Design the moving half of a drone arm's folding hinge; 2,000 a year.

Datum: x runs outward along the arm, with the pivot vertical at x = 0, y = -9 mm.
- Fixed half: a slot 20.1 mm high round the pivot, and a flat joint face at x = 8.
- Pivot: 6 mm pin in two 8 mm bushes with 1 mm flanges, one above and one below.
- Lock collar: bored 48.4 mm, with a 45.2 mm lip that slides along the lug on a 45 x 1.5 O-ring. Locked, its lip pulls outward-facing metal back at x = 12; drawn back, it ends at x = 57.5 and must stop there.
- Arm tube: 40 mm outside, rising 2° outward about x = 62.
- An 8 mm hose and four leads pass through, centred near y = 8.

Locked, it takes 67 N m of upward bending. Folded, it takes 62 N m when people lift the full craft by the arm. Wet, with chemicals.

Most of this part is round about the arm's axis, so I turn it from 6061-T6 bar and mill the tongue and openings afterwards.

The folded lift sizes the tongue. At 18 mm high and 15 mm wide round the 8 mm bore, it has 378 mm³: 62 N m gives 164 MPa, below the alloy's yield of about 275. The two flanges fill the rest of the slot.

A 48 mm head gives the collar's lip its shoulder at x = 12. Behind it a 45 mm sleeve runs to x = 90. Its end tapers at 16° so that the O-ring goes on uncut, and window rims and screw holes are bevelled for the same reason.

The tube's socket is bored at 2°, 56 mm deep. The tilt thins the upper wall at the mouth, so the screw there is M3 and the other four are M4. One M4 at x = 61.4 stops the collar with its head. The oval cable hole is 17 x 26 mm, with a chamfered mouth.

The part in build123d (millimetres):

```python
"""Hinge lug."""

from collections import namedtuple
from math import radians, tan
from build123d import *

Bore = namedtuple("Bore", "at along d depth thread", defaults=[0])
PITCH = {2: 0.4, 2.5: 0.45, 3: 0.5, 4: 0.7, 5: 0.8, 6: 1, 8: 1.25}
SIDES = (1, -1)
DRAFT = 1


def lean(height, angle=DRAFT):
    return height * tan(radians(angle))


PIVOT_OFFSET = 9
DIHEDRAL = 2
SOCKET_MID = 62
SOCKET_D = 40.1
FACE = 8
LUG_HALF = 9
LUG_R = 7.5
BUSH_D = 8
HEAD_R = 24
HEAD_END = 12
SLEEVE_R = 22.5
SLEEVE_END = 90
RING_LEAD_IN = 16
LUG_LEAD_IN = 2.2
LUG_OUT = [(SLEEVE_R - lean(LUG_LEAD_IN, RING_LEAD_IN), SLEEVE_END), (SLEEVE_R, SLEEVE_END - LUG_LEAD_IN), (SLEEVE_R, HEAD_END), (HEAD_R, HEAD_END), (HEAD_R, FACE)]
LUG_ROOM_R, LUG_FLOOR, SOCKET_HALF = 18.5, 16, SLEEVE_END - SOCKET_MID
LUG_OVAL, OVAL_CHAMFER = (8, 4.5, 17), 0.8  # the cable hole's y, half the distance between the centres of its round ends, and its width
LUG_WINDOW, WINDOW_ANGLE = (62, 72, 8), 45  # centres of the round ends and width of the two sight slots, and their angle from the top
WINDOW_BEVEL, WINDOW_BEVEL_ANGLE, LUG_SINK = 0.6, 30, 0.4  # the collar's O-ring is pushed on over their rims and the screw holes: depth and slope of the bevel, depth of the countersinks
COLLAR_L = 49.5
LUG_SIDE_X, LUG_STOP_X = 83, FACE + COLLAR_L + 3.9
LUG_PINS = [(LUG_STOP_X, -1, 4), (LUG_SIDE_X, -1, 4), (LUG_SIDE_X, 1, 3)]  # place, side and thread: the first stops the collar, the last stands in the thinner upper wall
LUG_BORES = [*(Bore((LUG_SIDE_X, s * SLEEVE_R, lean(LUG_SIDE_X - SOCKET_MID, DIHEDRAL)), (0, -s, 0), 4, 5, 5) for s in SIDES), *(Bore((x, 0, s * SLEEVE_R), (0, 0, -s), d, 5, 5) for x, s, d in LUG_PINS)]


def outline(points, plane=Plane.XY):
    """A closed sketch through points (x, y), or (x, y, radius) at a rounded corner."""
    if sum(a[0] * b[1] - a[1] * b[0] for a, b in zip(points, [*points[1:], points[0]])) < 0:
        points = points[::-1]
    with BuildSketch(plane) as sketch:
        Polygon(*(p[:2] for p in points), align=None)
        for x, y, radius in (p for p in points if len(p) == 3):
            fillet(sketch.vertices().sort_by_distance((x, y, 0))[0], radius)
    return sketch.sketch


def disc(d, x=0, y=0, plane=Plane.XY):
    with BuildSketch(plane) as sketch:
        with Locations((x, y)):
            Circle(d / 2)
    return sketch.sketch


def slot(a, b, width, plane=Plane.XY):
    """A slot with round ends about the points a and b."""
    with BuildSketch(plane) as sketch:
        SlotCenterPoint(((a[0] + b[0]) / 2, (a[1] + b[1]) / 2), b, width)
    return sketch.sketch


def level(z):
    return Plane.XY.offset(z)


def across(x):
    """The plane square to x, with y and z as its axes."""
    return Plane.YZ.offset(x)


def about_z(profile):
    """The half section of a round piece on the z axis, from points (radius, z)."""
    return outline(profile, Plane.XZ)


def about_x(profile):
    """The half section of a round piece on the x axis, from points (radius, x)."""
    return outline([(p[1], p[0], *p[2:]) for p in profile])


def rod(d, start, end):
    way = Vector(end) - Vector(start)
    return Solid.make_cylinder(d / 2, way.length, Plane(start, z_dir=way))


def block(x0, x1, y0, y1, z0, z1):
    return Solid.make_box(x1 - x0, y1 - y0, z1 - z0, Plane((x0, y0, z0)))


def drills(bores):
    """The room that each hole takes: its thread at the major diameter, the core beyond it and the drill's point."""
    rooms = []
    for at, along, d, depth, thread in bores:
        core = (d - PITCH[d]) / 2 if thread else d / 2
        wall = [(d / 2, thread), (core, thread)] if 0 < thread < depth else [(d / 2, depth)] if thread else []
        side = [(0, 0), (d / 2, 0), *wall, (core, depth), (0, depth + core / tan(radians(59)))]
        section = Face(Wire.make_polygon([(r, 0, z) for r, z in side]))
        rooms.append(Plane(at, z_dir=along).location * Solid.revolve(section, 360, Axis.Z))
    return rooms


SOCKET = Pos(SOCKET_MID, 0, 0) * Rot(0, -DIHEDRAL, 0)


def facing(at, way, x=None):
    """A place at a point, with its z along way."""
    return Plane(at, x_dir=x, z_dir=way).location


def turned(profile):
    with BuildPart() as part:
        revolve(about_z(profile), Axis.Z)
    return part.part


y, half, wide = LUG_OVAL
with BuildPart() as part:
    revolve(about_x([(0, LUG_FLOOR), (LUG_ROOM_R, LUG_FLOOR), (LUG_ROOM_R, SLEEVE_END), *LUG_OUT, (0, FACE)]), Axis.X)
    extrude(disc(2 * LUG_R, 0, -PIVOT_OFFSET), LUG_HALF, both=True)
    add(block(0, FACE + 1, -PIVOT_OFFSET - LUG_R, LUG_R - PIVOT_OFFSET, -LUG_HALF, LUG_HALF))
    add(SOCKET * rod(SOCKET_D, (-SOCKET_HALF, 0, 0), (SOCKET_HALF + 2, 0, 0)), mode=Mode.SUBTRACT)
    extrude(slot((y, -half), (y, half), wide, across(FACE)), LUG_FLOOR - FACE, mode=Mode.SUBTRACT)
    extrude(slot((y, -half), (y, half), wide + 2 * OVAL_CHAMFER, across(FACE)), OVAL_CHAMFER, taper=45, mode=Mode.SUBTRACT)  # spares hose and leads
    for s in SIDES:
        window = lambda z, more=0: slot((LUG_WINDOW[0], 0), (LUG_WINDOW[1], 0), LUG_WINDOW[2] + 2 * more, level(z)).rotate(Axis.X, s * WINDOW_ANGLE)
        extrude(window(15), 10, mode=Mode.SUBTRACT)
        extrude(window(SLEEVE_R - WINDOW_BEVEL + 1, 1 / tan(radians(WINDOW_BEVEL_ANGLE))), -1.2, taper=90 - WINDOW_BEVEL_ANGLE, mode=Mode.SUBTRACT)
    add([rod(BUSH_D, (0, -PIVOT_OFFSET, -LUG_HALF), (0, -PIVOT_OFFSET, LUG_HALF)), *drills([b._replace(at=tuple(Vector(b.at) - Vector(b.along) / 2)) for b in LUG_BORES])], mode=Mode.SUBTRACT)
    add([facing(b.at, b.along) * turned([(0, -0.5), (b.d / 2 + LUG_SINK + 0.5, -0.5), (0, b.d / 2 + LUG_SINK)]) for b in LUG_BORES], mode=Mode.SUBTRACT)

result = part.part
```
